Design the bracket that holds a stepper motor on each of a plotter's two axes. The motor is 42.3 mm square and weighs 0.29 kg, with four M3 threads on a 31 mm square and a 22 mm pilot. Its shaft runs parallel to the mounting face, 40 mm from it. The shaft comes out at the bracket's outer side. On one axis four M4 screws hold it to that face, 8 and 24 mm from that outer side, two in the shaft's plane and two 16 mm beside it; on the other, two screws at 16 mm, 8 mm either side of that plane, and the face starts only 12 mm from that outer side. There a belt pulls the shaft toward the mounting face with 48 N, 17.5 mm outside the bracket. Builders reuse it with M4 parts on an 8 mm grid. It works indoors, and 4,000 a year are wanted.

The two faces at right angles call for an angle, 3 mm thick and 42 mm wide like the motor. The upright is 62 mm high, which covers the motor's upper edge at 61.2 mm. The foot is 28 mm, 4 mm beyond its last screws.

I saw it from an extruded 6063-T6 angle. The first holes start 2.95 mm from the inner faces, where bending 3 mm sheet would pull them out of round.

The upright is weakest across the 22.1 mm pilot bore, where 19.9 mm of width remains. The belt runs 19 mm from the upright's mid-plane, and its 48 × 19 = 912 N mm over a section modulus of 30 mm³ gives 30 N/mm², low for this alloy. On the belt's axis the foot's first 12 mm stand free of the mounting face. Across its first row of holes 21.5 mm of width remains, and 48 × 25.5 = 1,224 N mm over 32 mm³ gives 38 N/mm², more than in the upright but still low.

The foot has three rows of five 4.1 mm holes on the 8 mm grid, which hold both screw patterns. Two more rows in the upright are for reuse. The M3 holes are countersunk on the outer side. The upright's top corners have a 3 mm radius.

CAD program (CadQuery, mm):

```python
"""Motor bracket."""

import cadquery as cq

GRID = 8                      # hole pitch in plates and brackets
HOLE = 4.1                    # grid hole for M4
EDGE_R = 0.5
BRACKET_T, BRACKET_W, BRACKET_LONG, BRACKET_SHORT, BRACKET_AXIS, BRACKET_R = 3, 42, 62, 28, 40, 3
BRACKET_FOOT_HOLES, BRACKET_FACE_HOLES = (8, 16, 24), (8, 16)  # rows, from the outer corner
BRACKET_BORE = 22.1           # NEMA 17 pilot
M3_CLEAR, M3_SINK = 3.4, 6.8
MOTOR_HOLES = 31


def angle_bracket(foot, upright, thickness, width):
    """The outer corner on the x axis, the foot toward +y."""
    return (
        cq.Workplane("YZ")
        .polyline([(0, 0), (foot, 0), (foot, thickness), (thickness, thickness), (thickness, upright), (0, upright)])
        .close()
        .extrude(width / 2, both=True)
        .edges("|X and <Y and <Z")
        .fillet(EDGE_R)
    )


def hole_rows(rows):
    """Five holes across the bracket in each row."""
    return [(i * GRID, row) for row in rows for i in range(-2, 3)]


bracket = (
    angle_bracket(BRACKET_SHORT, BRACKET_LONG, BRACKET_T, BRACKET_W)
    .edges("|Y and >Z")
    .fillet(BRACKET_R)
)
bracket = (
    bracket.copyWorkplane(cq.Workplane("XY", origin=(0, 0, BRACKET_T)))
    .pushPoints(hole_rows(BRACKET_FOOT_HOLES))
    .hole(HOLE, BRACKET_T)
)
bracket = (
    bracket.copyWorkplane(cq.Workplane("XZ"))
    .pushPoints(hole_rows(BRACKET_FACE_HOLES))
    .hole(HOLE, BRACKET_T)
    .center(0, BRACKET_AXIS)
    .pushPoints([(0, 0)])
    .hole(BRACKET_BORE, BRACKET_T)
    .rarray(MOTOR_HOLES, MOTOR_HOLES, 2, 2)
    .cskHole(M3_CLEAR, M3_SINK, 90, BRACKET_T)
)

result = bracket
```
